A robot thumb turns on one small servo and bends on a second. This piece rides on the first and contains the second. Datum: centre of the first servo's hub, Z along its axis.

- First servo: 12 mm high (z ±6), 14 wide, with a round head of 17 mm; its body points to -x. Its hub drives a square steel key, 5 x 5 x 20 mm, centred at z 0, which must be removable. The thumb turns from -20 to 50 degrees.
- Second servo: pivot along Y at z -43. Its body, 14 mm in x and 12 in y, reaches up to z -16. One M2 screw enters its -x face at z -25.
- The next thumb piece turns round that pivot with a radius of 9.2 mm.
- A flat lead, 3.5 mm wide, runs up the second servo's +x side. Another comes from the palm round the +x side of the first servo's head, and ends in a loop above the second servo.
- Torque: 1.2 N m peak, 2.5 held.
- Indoors, with knocks; 200 a year.

A fork grips the first servo from above and below, and a pocket under it takes the second. With a slot, a deep pocket and a lead channel in a body of only 22 x 20 x 42 mm, milling would need several set-ups. Powder printing in PA12 makes it in one piece, and the nylon gives a little when the thumb is knocked.

The fork's opening is 12.5 mm high, 0.25 mm clear of the servo at each side. A back wall, 2.9 mm at its thinnest, joins the two arms and passes 1 mm behind the servo's head.

The finished square seat is 4.92 mm, so the 5 mm key is pressed in. Printed at that size, it would miss this fit: powder printing scatters by about 0.2 mm, and the press is only 0.08 mm. The seat is therefore drawn and printed at 4.6 mm, which leaves at least 0.06 mm to cut on each side, and broached to 4.92 mm before the second servo goes in. It runs on into the pocket, so the key can be driven out again.

The pocket has side walls of about 3.9 mm. The body ends 11.1 mm above the second pivot, which leaves the next piece 1.9 mm to turn.

The part in build123d (millimetres):

```python
"""Thumb base. Turns about Z on the first thumb motor, and holds the second."""

from build123d import *

CLEAR = {2: 2.4, 2.5: 2.9, 3: 3.4, 4: 4.5, 5: 5.5, 6: 6.6}
SUNK_HEAD = {2: (4.5, 1.3)}
PRINT_PLAY = 0.26
X = Vector(1, 0, 0)
CUT = Mode.SUBTRACT


def frame(origin, z, x=None):
    return Plane(origin=origin, x_dir=x, z_dir=z).location


def outline(*corners):
    """A polygon of corners (u, v) or (u, v, radius)."""
    area = sum(a[0] * b[1] - b[0] * a[1] for a, b in zip(corners, corners[1:] + corners[:1]))
    with BuildSketch() as sketch:
        Polygon(*[c[:2] for c in corners][::1 if area > 0 else -1], align=None)
        for c in corners:
            if len(c) > 2:
                fillet(sketch.vertices().sort_by_distance((*c[:2], 0))[0], c[2])
    return sketch.sketch


def turned(*profile, at=Location(), mode=Mode.ADD):
    """Revolves corners (diameter, z) about the z axis of at."""
    face = Face(Wire.make_polygon([(d / 2, 0, z) for d, z in profile]))
    add(at * Solid.revolve(face, 360, Axis.Z), mode=mode)


THUMB_BASE = 43
FINGER_HALF = 10
FINGER_FRONT = -9.5
KNUCKLE = 11.1
MOTOR_X = 7
MOTOR_Y = 6
MOTOR_TAIL = 27
MOTOR_HEAD = 8.5
FINGER_SEAT = 4.6  # as printed; broached to 4.92 for the press on the key
SERVO_SCREW = frame((FINGER_FRONT, 0, 18), -X)  # the head of the screw that holds a servo


def square_hole(side, z0, z1, at=Location()):
    add(at * Solid.make_box(side, side, z1 - z0, Plane((-side / 2, -side / 2, z0))), mode=CUT)


def motor_pocket(at, reach):
    """The seat of a finger motor and its screw, with a channel for the flat lead along its back and a chamber for the lead's loop behind it."""
    y, head = MOTOR_Y + PRINT_PLAY / 2, SUNK_HEAD[2][0]
    add(at * Solid.make_box(2 * MOTOR_X + PRINT_PLAY, 2 * y, MOTOR_TAIL + 2.5, Plane((-MOTOR_X, -y, 0))), mode=CUT)
    add(at * Solid.make_box(2.4, 4, reach, Plane((MOTOR_X - 0.6, -2, 0))), mode=CUT)
    add(at * Solid.make_box(2 * MOTOR_X, 4, reach, Plane((-MOTOR_X, -2, 0))), mode=CUT)
    turned((0, -3), (CLEAR[2], -3), (CLEAR[2], (CLEAR[2] - head) / 2), (head + 0.4, 0.2), (head + 0.4, 12), (0, 12), at=at * SERVO_SCREW, mode=CUT)


with BuildPart() as base:
    with BuildSketch(Plane.XY.offset(KNUCKLE - THUMB_BASE)):
        with Locations((1.5, 0)):
            RectangleRounded(22, 2 * FINGER_HALF, 7)
    extrude(amount=THUMB_BASE - KNUCKLE + FINGER_HALF)
    fillet(base.edges().group_by(Axis.Z)[-1], 3)
    extrude(outline((-12, -12), (4, -12), (MOTOR_HEAD + 1, -4), (MOTOR_HEAD + 1, 4), (4, 12), (-12, 12)), MOTOR_Y + 0.25, both=True, mode=CUT)
    square_hole(FINGER_SEAT, MOTOR_TAIL - THUMB_BASE, FINGER_HALF)  # open into the pocket, so that the pin can be driven out
    motor_pocket(Pos(0, 0, -THUMB_BASE), THUMB_BASE)

result = base.part
```
